The robot's base axis is driven by a motor beside it, through one pair of spur gears and a hollow 27:1 reducer. Please design the large gear, which sits on the reducer's input shaft.

Datum is the shaft's 52 mm shoulder. Below it is a seat 48.03 mm in diameter and 12 mm long, with a key 5 mm wide that stands 1.1 mm above the shaft. The pinion has 33 teeth of module 1, 20°, and its axis is 66 mm away. Its teeth run from 1.5 mm above the shoulder to 13 mm below. The gear room is 106 mm in diameter and its floor is 15 mm below the shoulder.

The reduction is 3:1. The base axis peaks at 245 N m, and this gear turns at up to 1,070 rpm in grease. Keep play at the teeth near 0.1 mm. Quantity: 300 a year.

Centre distance and ratio give 99 teeth of module 1. The tips reach 101 mm, 2.5 mm clear of the room's wall.

With the reducer at 85% efficiency, the peak torque here is 245 / 27 / 0.85 = 10.7 N m, or 10.7 / 0.0495 = 216 N on a tooth. Over a 12 mm face that is about 216 / (12 × 1 × 0.45) = 40 MPa in bending. Strength is no issue, but wear is, as the motor reverses all day. So the gear is hobbed from 16MnCr5 and case hardened. The bore is ground afterward, to run true.

The face is as long as the seat, and the pinion overlaps it at both ends. Each tooth is 0.06 mm thin, which with an equal pinion makes 0.12 mm of play.

The 48 mm bore presses on with 0.03 mm of interference. The keyway leaves 0.3 mm over the key, so that the key never lifts the gear off centre. The body is a plain disc, with both bore mouths chamfered.

The model, in CadQuery:

```python
"""Centre gear of the base axis, J1. z points up from the gear's lower face; the shaft's shoulder is at z = 12."""

from math import acos, cos, degrees, pi, radians, sin, tan
import cadquery as cq


def polar(r, angle):
    return r * cos(radians(angle)), r * sin(radians(angle))


KEY = (5, 1.1)  # shaft: width and height above it; the hollow shaft takes a low 5 x 3 key, DIN 6885-3
KEY_PLAY = 0.3
GEAR_MODULE = 1
GEAR_TEETH = 99
BACKLASH = 0.06
GEAR_W = 12
GEAR_BORE = 48


def gear_outline(teeth):
    """Involute teeth, 20 degrees, the first on +x."""
    pitch_r = GEAR_MODULE * teeth / 2
    base_r, root_r, tip_r = pitch_r * cos(radians(20)), pitch_r - 1.25 * GEAR_MODULE, pitch_r + GEAR_MODULE

    def half_angle(r):
        pressure = acos(min(base_r / r, 1))
        return degrees((pi * GEAR_MODULE / 2 - BACKLASH) / 2 / pitch_r + tan(radians(20)) - radians(20) - tan(pressure) + pressure)

    outline = cq.Workplane("XY")
    for k in range(teeth):
        at = 360 * k / teeth
        rising, falling = ([polar(r, at + side * half_angle(r)) for r in (root_r, pitch_r, tip_r)] for side in (-1, 1))
        outline = outline.lineTo(*rising[0]) if k else outline.moveTo(*rising[0])
        outline = (
            outline.threePointArc(rising[1], rising[2])
            .lineTo(*falling[2])
            .threePointArc(falling[1], falling[0])
        )
    return outline.close()


def keyed_bore(d, length):
    bore = (
        cq.Workplane("XZ")
        .polyline([(0, 0), (d / 2 + 0.5, 0), (d / 2, 0.5), (d / 2, length - 0.5), (d / 2 + 0.5, length), (0, length)])
        .close()
        .revolve(360, (0, 0, 0), (0, 1, 0))
    )
    keyway = cq.Workplane("XY").box(d / 2 + KEY[1] + KEY_PLAY, KEY[0], length, centered=(False, True, False))
    return bore.union(keyway)


result = gear_outline(GEAR_TEETH).extrude(GEAR_W).cut(keyed_bore(GEAR_BORE, GEAR_W))
```
